If a boat's sampling lance snags, this piece must break before the stern is hurt, at 25 to 45 N on the lance's tip, yet carry the sample water and outlast 6 N of drag centred 140 mm out. Taking the mouth of the clamp that holds it as datum, the clamp has a 16.1 mm bore 55 mm deep, the tip lies 208 mm out, and the lance's 16 mm tube starts 6 mm out with an M12 × 1.5 thread inside, 12 mm deep, and a 1.5 mm sealing ring on its end face. A hose elbow with a 10 mm long male M12 × 1.5 thread joins at the inner end, the water needs a 4 mm bore, and 150 a year are needed, plus spares.

A fuse should be cheap, quick to change and weak in one place only. Acetal turns well, ignores water and breaks at a low load, with no metal stub to bend.

The weak place is a neck 9.5 mm across and 4 mm long at the clamp's mouth. With the 4 mm water bore its section modulus is 81 mm³, so at 65 to 110 MPa it breaks at 5.3 to 9 N m, or 25 to 43 N at the tip. Drag gives 6 × 0.14 = 0.84 N m, a sixth of the lower figure.

The 53 mm shank lies in the clamp, and its inner end is tapped M12 × 1.5 for the elbow. Beyond the neck, a 3.5 mm collar presses the sealing ring, and a 12 mm male thread carries the tube. The thread's relief is 10 mm across, 17 per cent stronger than the neck and nearer the tip, so the neck goes first.

The part in build123d (millimetres):

```python
"""Shear link. The lance's weak link: its neck breaks at 5 to 9 N m, 25 to 45 N at the tip, which is at least six times the drag's moment at 2 m/s and long before the transom is hurt.
M12 x 1.5 inside for the hose barb at one end, and outside for the tube at the other.
z runs outward from the inner end; the clamp's mouth lies at z = 56"""

import math
from build123d import *

tube_od = 16
tube_thread = 12
barb_thread = 10
link_shank = 53
link_neck = (9.5, 4)
link_collar = 3.5
link_relief = (10, 2.5)
link_bore = 4
link_shoulder = link_shank + link_neck[1] + link_collar
link_long = link_shoulder + tube_thread


def tan(degrees):
    return math.tan(math.radians(degrees))


def half_section(*points):
    """Half the section of a round piece, as (radius, z)."""
    with BuildSketch(Plane.XZ) as sketch:
        Polygon(*points, align=None)
    return sketch.sketch


r, bore, (neck_d, neck_long), (relief_d, relief_long) = tube_od / 2, link_bore / 2, link_neck, link_relief
with BuildPart() as link:
    revolve(half_section((6, 0), (r - 0.4, 0), (r, 0.4), (r, link_shank), (neck_d / 2, link_shank), (neck_d / 2, link_shank + neck_long), (r, link_shank + neck_long), (r, link_shoulder),
                         (relief_d / 2, link_shoulder), (relief_d / 2, link_shoulder + relief_long), (6, link_shoulder + relief_long), (6, link_long - 1), (5, link_long), (bore, link_long),
                         (bore, barb_thread + 6 + (5.25 - bore) * tan(20)), (5.25, barb_thread + 6), (5.25, barb_thread + 2), (6, barb_thread + 2)), Axis.Z)

result = link.part
```
